The flight controller of our quadcopter must float clear of the frame's vibration. I want one plate shape used twice, one above the other: 40 a year.

The lower one is screwed onto a board stack with four M3 screws on a 30.5 mm square. The upper one floats 8 mm above it on four silicone dampers, 10.5 mm across, which button into 6.5 mm holes in 2 mm sheet. Where they go is up to you. On the upper plate the controller, 39 x 54 x 17 mm and 42 g, is stuck down with foam tape, centred.

Four round posts, 6 mm thick, rise past both plates at x and y of ±30.05 mm and mustn't be touched. Leads have to get down past the ends. You have 75 mm in x and 105 mm in y.

The plate is routed from 2 mm phenolic laminate, the thickness that the dampers need. It insulates, which is welcome above a board.

The dampers go outside the controller, at x = ±27 and y = ±42. That wide footing resists rocking, and their lips can be reached while buttoning them in. The posts stand just where a plain rectangle would run, so the plate is shaped like an I. A spine 42 mm wide carries the 39 mm controller, and two ends 67 mm wide carry the dampers. The wide ends begin at y = 35.5, about 2.4 mm past the posts.

A 30.5 x 14 mm slot near each end saves mass and lets leads through. It starts 1.5 mm beyond the controller's edge. The four stack holes are 3.4 mm; in the upper copy they stay empty, which costs less than a second drawing and program.

CAD program (CadQuery, mm):

```python
"""Controller plate. Two alike: one on the board stack, and one that floats above it on four dampers."""

import cadquery as cq

PLATE = 2
M3_HOLE = 3.4
STACK = 30.5
DAMPER_NECK = 6.5
EAR_MARGIN = 6.5
FLOAT_DAMPERS, FLOAT_SPINE, FLOAT_SLOT_W = (54, 84), 42, 14

x, y = FLOAT_DAMPERS

plate = (
    cq.Workplane("XY")
    .rect(FLOAT_SPINE, y)
    .extrude(PLATE)
    .rarray(1, y, 1, 2)
    .rect(x + 2 * EAR_MARGIN, 2 * EAR_MARGIN)
    .extrude(PLATE)
)
plate = plate.edges("|Z").edges("not (<X or >X)").fillet(4)
plate = plate.edges("|Z and (<X or >X)").fillet(6)

result = (
    plate.faces(">Z")
    .workplane(origin=(0, 0, PLATE))
    .rarray(1, y - 2 * EAR_MARGIN, 1, 2)
    .slot2D(STACK, FLOAT_SLOT_W)  # lightening, and a way for leads
    .cutThruAll()
    .rarray(STACK, STACK, 2, 2)
    .hole(M3_HOLE)
    .rarray(x, y, 2, 2)
    .hole(DAMPER_NECK)
)
```
